We need the pin that shuts a radiator valve when its tip is pressed. Zero is the top of the disc holder at its foot; heights are with the valve open, and the pin moves 2.7 mm down from there.

- Disc holder: a 2.5 mm bore, 2.5 mm deep, closed below by rubber.
- Lower guide: a 4.0 mm bore from 0 to 2.3 mm, then an O-ring up to 4.0 mm.
- Upper O-ring from 24.0 to 25.7 mm, then a 4.1 mm bore up to 28.0 mm. Both rings are 3.8 x 1.25 in 6 mm counterbores.
- Clip DIN 6799 3.2, underside at 17.6 mm, taking 24 to 43 N upwards from a spring.
- Tip at 32.53 mm.

A hand-tight cap presses the tip with 230 N. If the disc sticks to its seat, the holder is pulled with 43 N. The foot stands in heating water at 110 °C. It is fitted from above, before the holder. 300,000 a year.

The rings need a smooth surface that hot water does not pit, so the stem is stainless 303, turned from 4 mm bright bar and ground to 3.95 mm. In the 6 mm counterbores that squeezes the rings 18%.

The foot steps down to a knurled stub, 2.52 mm across and 2.4 mm long, pressed into the holder's 2.5 mm bore. The knurl and the 0.02 mm of interference resist the 43 N pull. The push, 230 N less the spring's 43 N, goes through the shoulder's 4.2 mm² instead, at 45 MPa.

The clip groove is 3.2 mm across and 0.65 mm wide, starting at 17.55 mm. It leaves 8 mm², or 23 MPa under the same push of 187 N, since the clip bears on the groove's upper wall. Entering from above, and through the whole stroke, it stays clear of both rings. Chamfers at both ends protect the rings when the stem goes in and when the upper seal goes over the tip.

CAD program (OpenSCAD, mm):

```openscad
// Stem.

$fn = 96;

CLOSING = 11.5;
STROKE = 2.5;
BITE = 0.03;  // at the closing dimension the seat has just bitten into the disc
HEAD_Y = 29;
SEAT_Y = 3;
GUIDE_D = 4;
PLAY = 0.05;
STUB_D = 2.5;
STUB_L = 2.4;
TIGHT = 0.02;
BUSH_T = 2.5;
DISC_T = 2.5;
CLIP_GROOVE = 3.2;
CLIP_GROOVE_L = 0.65;
CLIP_T = 0.6;
WASHER_T = 0.8;
SPRING_L = 12;
GUIDE_L = 4;
FACE_Z = -BUSH_T - DISC_T;  // the sealing face, from the stem's shoulder
STEM_Y = SEAT_Y - BITE + STROKE - FACE_Z;
PIN_Y = HEAD_Y + CLOSING + STROKE;
FLOOR_Y = STEM_Y + GUIDE_L;
SPRING_Y = FLOOR_Y + WASHER_T;
CLIP_Y = SPRING_Y + SPRING_L + WASHER_T;

// [diameter, level] points
STEM_STUB = [
    [STUB_D - 0.3, -STUB_L],
    [STUB_D + TIGHT, 0.3 - STUB_L],
    [STUB_D + TIGHT, 0],
    [GUIDE_D - 0.6, 0],
    [GUIDE_D - PLAY, 0.7]
];
STEM_TIP = [
    [GUIDE_D - PLAY, PIN_Y - STEM_Y - 0.8],
    [GUIDE_D - 0.7, PIN_Y - STEM_Y]
];

module stem() {
    rotate_extrude()
        polygon(concat(
            [[0, -STUB_L]],
            [for (p = concat(STEM_STUB, STEM_TIP)) [p[0] / 2, p[1]]],
            [[0, PIN_Y - STEM_Y]]
        ));
}

module clip_groove() {
    rotate_extrude()
        translate([CLIP_GROOVE / 2, CLIP_Y - STEM_Y + CLIP_T - CLIP_GROOVE_L])
            square([GUIDE_D - CLIP_GROOVE / 2, CLIP_GROOVE_L]);
}

difference() {
    stem();
    clip_groove();
}
```
